Near the tail of a sliding incubator shelf, a small lug on each side rod must run under a fixed lip, so that the shelf stays level when drawn out. Seen from the centre of the 8 mm side rod, the lip's underside is 13 mm up and its edge 3 mm inward, the channel's upright wall is 5.5 mm outward, and the first deck wire begins 20.5 mm inward. At full draw the 100 N shelf has its centre 67 mm ahead of its front support and the lugs 103 mm behind it, which loads the pair with 100 x 67 / 103 = 65 N upward; the 3,200 lugs made each year slide on stainless steel and are autoclaved at 121 °C.

The lug fills the space between rod and lip, less a little play. The rod's top is 4 mm above its centre and the lip 13 mm, so 9 mm are free. An 8 mm pin laid across the rod leaves 1 mm; over the 103 mm to the front support, the drawn shelf then droops by only 0.6°.

The pin is a 14 mm length of round 304 bar, sawn off and welded where it crosses the rod. It reaches 3 mm outward, 1 mm less than the rod's own flank, so the smooth rod and not the pin's end rubs on the channel's wall. The lip covers the pin from 3 mm outward to 3 mm inward. Its 33 N therefore act straight above the weld, with no lever to twist it. The inner end stays 9.5 mm from the first wire.

Tumbling takes off the saw burrs before welding, since the pin slides under the lip. Electropolishing follows with the whole shelf.

The part in build123d (millimetres):

```python
"""Shelf pin, drawn upright. z = 0 is its outer end, 3 mm outward of the side rod's centre, and +z points inward.
On the shelf its axis lies level, 8 mm above the rod's centre."""

from build123d import *

TAIL_PIN = 14
ROD = 8


def push(face, axis, span, mode=Mode.ADD):
    """Extrudes a section along an axis."""
    plane = {"X": Plane.YZ.offset(span[0]), "Y": Plane.XZ.offset(-span[0]), "Z": Plane.XY.offset(span[0])}[axis]
    extrude(plane * face, span[1] - span[0], dir=getattr(Axis, axis).direction, mode=mode)


def slab(axis, span, size, places=((0, 0),), r=0, mode=Mode.ADD):
    """Rounds of one diameter, or rectangles of one size, at each place."""
    with BuildSketch(mode=Mode.PRIVATE) as section:
        with Locations(*places):
            if not isinstance(size, tuple):
                Circle(size / 2)
            elif r:
                RectangleRounded(*size, r)
            else:
                Rectangle(*size)
    push(section.sketch, axis, span, mode)


def cut(axis, span, size, places=((0, 0),), r=0):
    slab(axis, span, size, places, r, Mode.SUBTRACT)


d = ROD
bore = 0
h = TAIL_PIN

with BuildPart() as piece:
    slab("Z", (0, h), d)
    if bore:
        cut("Z", (0, h), bore)

result = piece.part
```
